This ring sits inside a 160 mm three-jaw chuck. Key pinions turn it from behind, and it moves all three jaws together.

- Datum: chuck axis; z = 0 at the chuck's face, negative inwards.
- Hub: 69.97 mm. Cavity: 124 mm across, its floor at z −19.
- Jaws: 120 degrees apart; their teeth are 3.7 mm thick, 8 mm apart, and reach z −22.4. Tips travel from 1.5 to 27.5 mm radius.
- Key pinions: three, radial at z −42, 9 bevel teeth each, between radius 41 and 59; five turns of the key for one of this part.
- Rear cover: holds this part in at z −30.55, between 70 and 80 mm diameter.
- Load: 120 N m on one key, so 600 N m here. It must not creep back once tight.
- Spatter and dust get in.
- 300 a year.

Both sides of this ring work: a spiral in front, bevel teeth behind. Sliding under high pressure with dust about asks for a hard skin, so it is 16MnCr5, turned from a slice of bar, milled on both faces, case-hardened, with a ground 70 mm bore.

The spiral rib is 4 mm wide at 8 mm pitch, which leaves 4 mm for the jaws' 3.7 mm teeth. It runs 2.75 turns, built from 30 degree arcs. At 50 mm radius it climbs 8 / (2π x 50) = 0.025, far below any likely friction, so the jaws can't drive it back.

For 5:1 against 9 teeth, the back has 45. Each tooth gets larger outwards, as the pinions' teeth do. The roots are rounded, since sharp corners in a hardened tooth start cracks. Between the deepest root and the spiral's floor, 4 mm of metal remains.

An 82 mm land inside the teeth runs against the rear cover, and the ring has 0.3 mm of end play in all. The outside is 123.6 mm, clear of the cavity, so only the hub guides it.

CAD program (build123d, mm):

```python
"""Scroll."""

import math
from build123d import *

LEAD_IN = 0.5  # chamfer at the rear end of the bore
HUB_D = 70
SCROLL_D, SCROLL_CREST, SCROLL_FLOOR, SCROLL_BACK, SCROLL_LAND_D = 123.6, -19.05, -22.8, -30.3, 82
SCROLL_PITCH, SCROLL_RIB, SCROLL_START, SCROLL_ARCS, SCROLL_ARC = 8, 4, 37.5, 33, 30
KEY_Z = -42
BEVEL_TEETH = 9
CROWN_TEETH = 45
BEVEL_ANGLE = 30
BEVEL_ADDENDUM, BEVEL_THINNING, CROWN_ROOT = 0.8, 0.1, 0.42  # in modules; the last is the radius at the root of the scroll's teeth


def polar(radius, degrees):
    return radius * math.cos(math.radians(degrees)), radius * math.sin(math.radians(degrees))


def half_section(outside, inside=None):
    """What a turned piece is revolved from; both lists of (r, z) run upward."""
    inside = inside or [(0, outside[0][1]), (0, outside[-1][1])]
    with BuildSketch(Plane.XZ) as sketch:
        Polygon(*outside, *reversed(inside), align=None)
    return sketch.sketch


def spiral(k, offset=0.0):
    """Start, middle and end of arc k of the scroll's rib, offset from its centre line; the arcs' centres lie on a polygon, one pitch round."""
    side = SCROLL_PITCH * SCROLL_ARC / 360
    cx, cy = polar(side / 2 / math.sin(math.radians(SCROLL_ARC / 2)), (k + 0.5) * SCROLL_ARC + 90)
    return [(cx + x, cy + y) for x, y in (polar(SCROLL_START + k * side + offset, (k + part) * SCROLL_ARC) for part in (0, 0.5, 1))]


def scroll_rib():
    with BuildSketch() as sketch:
        with BuildLine():
            outer, inner = ([ThreePointArc(*spiral(k, side * SCROLL_RIB / 2)) for k in range(SCROLL_ARCS)] for side in (1, -1))
            TangentArc(outer[-1] @ 1, inner[-1] @ 1, tangent=outer[-1] % 1)
            TangentArc(outer[0] @ 0, inner[0] @ 0, tangent=-(outer[0] % 0))
        make_face()
    return sketch.sketch


def crown_height(radius, modules):
    """z on the scroll's bevel teeth at this radius, so many modules behind the pitch cone."""
    return KEY_Z + radius * (BEVEL_TEETH + 2 * modules) / CROWN_TEETH


def crown_point(radius, across, behind):
    """(y, z) in the section of a tooth space at this radius, from modules across its middle and behind the pitch cone."""
    return 2 * radius * across / CROWN_TEETH, crown_height(radius, behind)


CROWN_VEE = (math.pi / 4 + BEVEL_THINNING / 2) / math.tan(math.radians(BEVEL_ANGLE))  # modules to where the flanks would meet
ROOT_CENTRE = CROWN_VEE - CROWN_ROOT / math.sin(math.radians(BEVEL_ANGLE))
FLANK_FOOT = (polar(CROWN_ROOT, BEVEL_ANGLE)[0], ROOT_CENTRE + polar(CROWN_ROOT, BEVEL_ANGLE)[1])
FLANK_HEAD = ((CROWN_VEE + 1) * math.tan(math.radians(BEVEL_ANGLE)), -1)
SCROLL_BACKSIDE = [(SCROLL_LAND_D / 2, SCROLL_BACK), *[(d / 2, crown_height(d / 2, -BEVEL_ADDENDUM)) for d in (SCROLL_LAND_D, SCROLL_D)]]
SCROLL_INSIDE = [(HUB_D / 2 + LEAD_IN, SCROLL_BACK), (HUB_D / 2, SCROLL_BACK + LEAD_IN), (HUB_D / 2, SCROLL_FLOOR)]

with BuildPart() as gap:
    for radius in (SCROLL_LAND_D / 2 - 1, SCROLL_D / 2 + 1):
        corners = [crown_point(radius, side * across, behind) for side, (across, behind) in ((-1, FLANK_FOOT), (-1, FLANK_HEAD), (1, FLANK_HEAD), (1, FLANK_FOOT))]
        with BuildSketch(Plane.YZ.offset(radius)):
            with BuildLine():
                Polyline(*corners)
                ThreePointArc(corners[-1], crown_point(radius, 0, ROOT_CENTRE + CROWN_ROOT), corners[0])
            make_face()
    loft(ruled=True)
with BuildPart() as scroll:
    revolve(half_section([*SCROLL_BACKSIDE, (SCROLL_D / 2, SCROLL_FLOOR)], SCROLL_INSIDE), Axis.Z)
    extrude(Pos(0, 0, SCROLL_FLOOR) * scroll_rib(), SCROLL_CREST - SCROLL_FLOOR, dir=(0, 0, 1))
    with PolarLocations(0, CROWN_TEETH):
        add(gap.part, mode=Mode.SUBTRACT)

result = scroll.part
```
